Needed: insulation between the copper coils and the steel core of a small generator's stator. There are 36 slots in each, so 720,000 pieces a year.

The core is 28 mm long. Radii are from its axis. A slot is 3.3 mm wide at radius 43 mm and widens outwards between straight sides to 5.6 mm, where a round bottom of 2.8 mm radius closes it at 59.3 mm. A fibre wedge, 3.2 mm wide, shuts the slot's inner end from radius 43 to 43.8 mm.

The coils are drawn in through the slot's mouth after the insulation is in place. A slot holds 72 wires of 0.75 mm, so room is short. Where the wires leave the core they need 2 mm of distance from its sharp edge.

The test voltage is 500 V. Copper reaches 120 °C on the hottest day, and the finished winding is soaked in varnish.

The slot's sides and bottom need a thin, tough skin that survives wires being dragged over it. I use 0.2 mm polyester film, cut on a steel-rule die and folded hot to the slot's round bottom. It stands the 120 °C of the copper, and the varnish then bonds it in place.

Voltage doesn't set the thickness: 500 V across 0.2 mm is 2.5 kV/mm, far below what the film bears. Space argues against more. The film is about 34 mm long round the slot, so it takes 34 × 0.2 = 7 mm² of some 70. That leaves 63 mm² for wires with 32 mm² of copper.

It is 32 mm long, so a cuff of 2 mm stands out at each end and holds the wires off the core's edge.

Toward the mouth it is open, and its legs stop at radius 43.8 mm, under the wedge. Beside the wedge there would be no room, as the slot is only 0.1 to 0.25 mm wider there.

The model, in CadQuery:

```python
"""Slot liner. Polyester film folded round the slot's bottom"""

import math
import cadquery as cq

STACK = 28
SLOTS = 36
TOOTH_W = 4.2
SLOT_START = 43
SLOT_END = 56.5
LINER_T = 0.2
LINER_CUFF = 2
WEDGE_T = 0.8
LINER_L = STACK + 2 * LINER_CUFF
SLOT_R = SLOT_END * math.sin(math.pi / SLOTS) - TOOTH_W / 2


def slot_outline(inset, start):
    """A round-bottomed slot between parallel teeth, along +x."""
    angle = math.pi / SLOTS
    half = (start * math.sin(angle) - TOOTH_W / 2 - inset) / math.cos(angle)
    radius = SLOT_R - inset
    x, y = SLOT_END - radius * math.sin(angle), radius * math.cos(angle)
    return (
        cq.Workplane("XY")
        .moveTo(x, y)
        .lineTo(start, half)
        .lineTo(start, -half)
        .lineTo(x, -y)
        .threePointArc((SLOT_END + radius, 0), (x, y))
        .close()
    )


liner = (
    slot_outline(0, SLOT_START + WEDGE_T)
    .extrude(LINER_L)
    .cut(slot_outline(LINER_T, SLOT_START).extrude(LINER_L))
)

result = liner
```
